- Lifting tunnel that carries one LTO cartridge (102 x 105.4 x 21.5, 200 g) and the slide that moves it.
- Datum: turning axis; z = 0 at the floor the cartridge slides on; x towards the slots.
- Slots begin at x 110; the platform turns beside them.
- Slide: 106.4 wide, 54 long, front face from x -10 to 110. Pegs 4 mm, at y 41, 21 and 49.5 behind that face; this part stops them at both ends. Its pinion (18 teeth, module 0.8, 16.7 N) has its axis at z 9.5 and lies at y 53.9 to 56.4.
- Lift: three M6 screws at radius 75.2, at 180 and ±59 degrees. Posts, 6 mm: (54, ±64.5).
- Motors behind the tunnel, 16 mm across: lift at (-89.6, 0), turning at (-73.7, 26.8).
- At the lowest row: gear below at z -2.4; pivot head, 20 mm across, up to z -1.
- At the highest row: plate at z 23.5.
- A 1 mm steel lid covers the tunnel's sides and rear.
- 3,000 a year.

Cartridge, lid and floor must fit in about 26 mm of height, so the floor is 2 mm and the walls end at z 22. That leaves 0.5 mm over the cartridge and 0.5 mm over the lid. PBT with 30% glass keeps these thin walls stiff.

The nose is cut to a radius of 104 mm, so it turns 6 mm clear of the slots. Its top edge is chamfered for the incoming cartridge.

The pegs run in a slot 4.3 mm wide whose ends stop the slide. The pinion pushes 14 mm to one side of it, so the slot needs grease. A rack of 55 teeth is moulded along one edge of the floor, which saves a joint. A low kerb guides the other side.

Three bosses take M6 brass inserts 8 mm long, and two more slide on the posts. Four take the lid's screws and are cored from below to avoid sink marks. A round opening clears the pivot head in the lowest position.

The holes for the M6 inserts are 8 mm across. Holes of 7 mm would be about 1 mm too small for inserts of that thread: they leave 0.5 mm of brass around it and no room for a knurl. The bosses round the inserts are 12 mm across. That leaves walls of about 1.9 mm round the inserts, and 0.4 mm between the rear boss and the lift motor.

CAD program (CadQuery, mm):

```python
"""Platform. The picker's tunnel, for an LTO cartridge; z = 0 is the floor that it slides on."""

from math import cos, pi, radians, sin, sqrt, tan
import cadquery as cq

WALL = 2
PILOT = 2.4
MODULE = 0.8
BACKLASH = 0.25
PINION_Z = 18
SUN_Z = 170
PITCH, PINION_R = pi * MODULE, MODULE * PINION_Z / 2
NOSE = 104
TUNNEL = 57.5
KERB = 53.5
LIFT_R = MODULE * (SUN_Z + PINION_Z) / 2
LIFT_ANGLES = (180, 59, -59)
LIFT_SCREWS = [(LIFT_R * cos(radians(a)), LIFT_R * sin(radians(a))) for a in LIFT_ANGLES]
POSTS = [(54, 64.5), (54, -64.5), (-73, 50), (-73, -50)]
POST_D = 6
LEAD_D = 6
TUNNEL_H, TUNNEL_SCREWS, TUNNEL_CORE, NUT_TOP = 22, [(x, y) for x in (-45, 70) for y in (-61.5, 61.5)], (3.4, 11), 12
HOME, REACH, SLIDE_L, PEG_XS, PEG_Y, AXIS_Z, RACK_START = -10, 120, 54, (-49.5, -21), 41, 9.5, -56


def bosses(d, places, zs, draft=0.6):
    """Round bosses or cored holes, d across at zs[0], narrowing toward zs[1]."""
    h = abs(zs[1] - zs[0])
    up = cq.Vector(0, 0, 1 if zs[1] > zs[0] else -1)
    cone = cq.Solid.makeCone(d / 2, d / 2 - h * tan(radians(draft)), h, cq.Vector(0, 0, 0), up)
    return cq.Workplane("XY", origin=(0, 0, zs[0])).pushPoints(places).eachpoint(cone, True)


def rack_line(teeth):
    """Rack teeth along x that point to y, the first at the origin on the pitch line."""
    half = lambda y: (PITCH - BACKLASH) / 4 - y * tan(radians(20))
    return [(i * PITCH + s * half(y), y) for i in range(teeth) for s, y in ((-1, -1.25 * MODULE), (-1, MODULE), (1, MODULE), (1, -1.25 * MODULE))]


PIVOT_HEAD = (20, 1.2)

rear, front, outer = HOME - SLIDE_L - 0.3, 84, TUNNEL + WALL
nose_x = sqrt(NOSE**2 - outer**2)  # where the round nose meets the sides

platform = (
    cq.Workplane("XY", origin=(0, 0, -WALL))
    .moveTo(nose_x, -outer)
    .threePointArc((NOSE, 0), (nose_x, outer))
    .lineTo(rear, outer)
    .lineTo(rear, 4)
    .lineTo(-LIFT_R, 4)
    .lineTo(-LIFT_R, -4)
    .lineTo(rear, -4)
    .lineTo(rear, -outer)
    .close()
    .moveTo(0, 0)
    .circle(PIVOT_HEAD[0] / 2 + 1)
    .moveTo(HOME + (REACH + sum(PEG_XS)) / 2, PEG_Y)
    .slot2D(REACH + PEG_XS[1] - PEG_XS[0] + 4, 4.3)  # guides the slide's two pegs, in PTFE grease for plastics; its ends stop them
    .extrude(WALL)
    .faces(">Z")
    .edges(">X")
    .chamfer(0.8)
)

walls = (
    cq.Workplane("XY")
    .pushPoints([((rear + front) / 2, s * (TUNNEL + outer) / 2) for s in (-1, 1)])
    .rect(front - rear, WALL)
    .extrude(TUNNEL_H, taper=0.55)
)
kerb = (
    cq.Workplane("XY")
    .polyline([(rear, -KERB), (front - 5, -KERB), (front, -KERB - 2), (front, -TUNNEL - 0.5), (rear, -TUNNEL - 0.5)])
    .close()
    .extrude(1.5)
)
teeth = [(RACK_START + x, AXIS_Z - PINION_R + z) for x, z in rack_line(55)]
rack = (
    cq.Workplane("XZ", origin=(0, KERB, 0))
    .polyline([*teeth, (teeth[-1][0], 0), (teeth[0][0], 0)])
    .close()
    .extrude(KERB - TUNNEL - 0.5)
)
rib_start, rib_end = -LIFT_R + 4.5, rear - 0.3
rib = (
    cq.Workplane("XY")
    .center((rib_start + rib_end) / 2, 0)
    .rect(rib_end - rib_start, 1.8)
    .extrude(NUT_TOP - 2, taper=0.6)
)

platform = (
    platform.union(walls)
    .union(kerb)
    .union(rack)
    .union(rib)
    .union(bosses(12, LIFT_SCREWS, (-WALL, NUT_TOP)))
    .union(bosses(11.4, POSTS[:2], (-WALL, NUT_TOP)))
    .union(bosses(6.6, TUNNEL_SCREWS, (-WALL, TUNNEL_H), 0.55))
)

lead_clearance = (
    cq.Workplane("XY", origin=(0, 0, NUT_TOP - 8))
    .pushPoints(LIFT_SCREWS)
    .circle((LEAD_D + 2) / 2)  # for the M6 inserts
    .extrude(8)
)
platform = (
    platform.cut(lead_clearance)
    .cut(bosses(LEAD_D + 0.7, LIFT_SCREWS, (NUT_TOP, -WALL)))
    .cut(bosses(POST_D + 0.5, POSTS[:2], (NUT_TOP, -WALL), 0.55))
    .cut(bosses(PILOT, TUNNEL_SCREWS, (TUNNEL_H, TUNNEL_H - 9), 0.55))
    .cut(bosses(TUNNEL_CORE[0], TUNNEL_SCREWS, (-WALL, TUNNEL_CORE[1])))
)

result = platform
```
